Posts at nose and tail hold the two decks of a racing quadcopter exactly 25 mm apart. Each is clamped between the decks by M3 screws on its axis. The upper screw reaches 5.1 mm into the post and the lower one 5.5 mm, both tightened to 0.9 N m.

At the nose, a camera plate passes 3.4 mm from the axis. In flight each post carries about 6 N; crashes add knocks from the side. During assembly it is spun onto an upright screw by hand, and it must not turn in the fingers. The frame flies over damp grass, and mass counts. The yearly need is 20,000.

Thread strength matters more here than the 6 N of flight load. Aluminium 6061-T6 gives each screw at least 4.6 mm of full thread, about 1.5 diameters, at a third of steel's weight. Anodising protects it from damp.

A diameter of 6 mm leaves 0.4 mm to the camera plate and a ring of contact about 1 mm wide on the decks. Between the ends the post is waisted to 5 mm to save mass. Diamond knurling at both ends gives the fingers their grip.

Threads run 7.5 mm deep from each end, so neither screw can bottom. The tap drill goes to 9 mm, and 5.5 mm stays solid in the middle.

The post is turned from bar and is the same at both ends, so it can't be fitted upside down.

The part in build123d (millimetres):

```python
"""Long standoff."""

import math
from build123d import *

DECK_GAP = 25
M3 = 3
M3_PITCH = 0.5
POST_D, POST_WAIST_D = 6, 5
KNURL_L, KNURL_TEETH, KNURL_ANGLE = 4.5, 18, 30
KNURL_GROOVE_W, KNURL_DEPTH = 0.35, 0.2  # the knurl's vees are drawn as flat grooves
POST_TAPER_L, POST_CHAMFER = 1.2, 0.3
TAP_DRILL = M3 - M3_PITCH
THREAD_DEPTH, TAP_DRILL_DEPTH, DRILL_POINT, MOUTH_D = 7.5, 9, 118, 3.3


def knurl_diamonds():
    """The raised diamonds of one knurled end, about their middle; their feet reach into the pillar."""
    width = KNURL_L - POST_CHAMFER
    with BuildPart() as band:
        Cylinder(POST_D / 2, width)
        Cylinder(POST_D / 2 - 1.5 * KNURL_DEPTH, width, mode=Mode.SUBTRACT)
        for hand in (1, -1):
            with PolarLocations(POST_D / 2, KNURL_TEETH):
                Box(POST_D / 2, KNURL_GROOVE_W, 2 * width, rotation=(hand * KNURL_ANGLE, 0, 0), mode=Mode.SUBTRACT)
    return band.part


length = DECK_GAP

end, waist, core = POST_D / 2, POST_WAIST_D / 2, TAP_DRILL / 2
root, run_out = end - KNURL_DEPTH, POST_TAPER_L * KNURL_DEPTH / (end - waist)
lower = [(0, 0), (end - POST_CHAMFER, 0), (root, POST_CHAMFER - KNURL_DEPTH), (root, KNURL_L + run_out), (waist, KNURL_L + POST_TAPER_L)]
diamonds, middle = knurl_diamonds(), (POST_CHAMFER + KNURL_L) / 2
point = core / math.tan(math.radians(DRILL_POINT / 2))
bore = [(0, 0), (MOUTH_D / 2, 0), (M3 / 2, (MOUTH_D - M3) / 2), (M3 / 2, THREAD_DEPTH), (core, THREAD_DEPTH),
        (core, TAP_DRILL_DEPTH), (0, TAP_DRILL_DEPTH + point)]
with BuildPart() as post:
    with BuildSketch(Plane.XZ):
        Polygon(*lower, *[(r, length - z) for r, z in reversed(lower)], align=None)
        Polygon(*bore, align=None, mode=Mode.SUBTRACT)
        Polygon(*[(r, length - z) for r, z in reversed(bore)], align=None, mode=Mode.SUBTRACT)
    revolve(axis=Axis.Z)
    with Locations((0, 0, middle), (0, 0, length - middle)):
        add(diamonds)

result = post.part
```
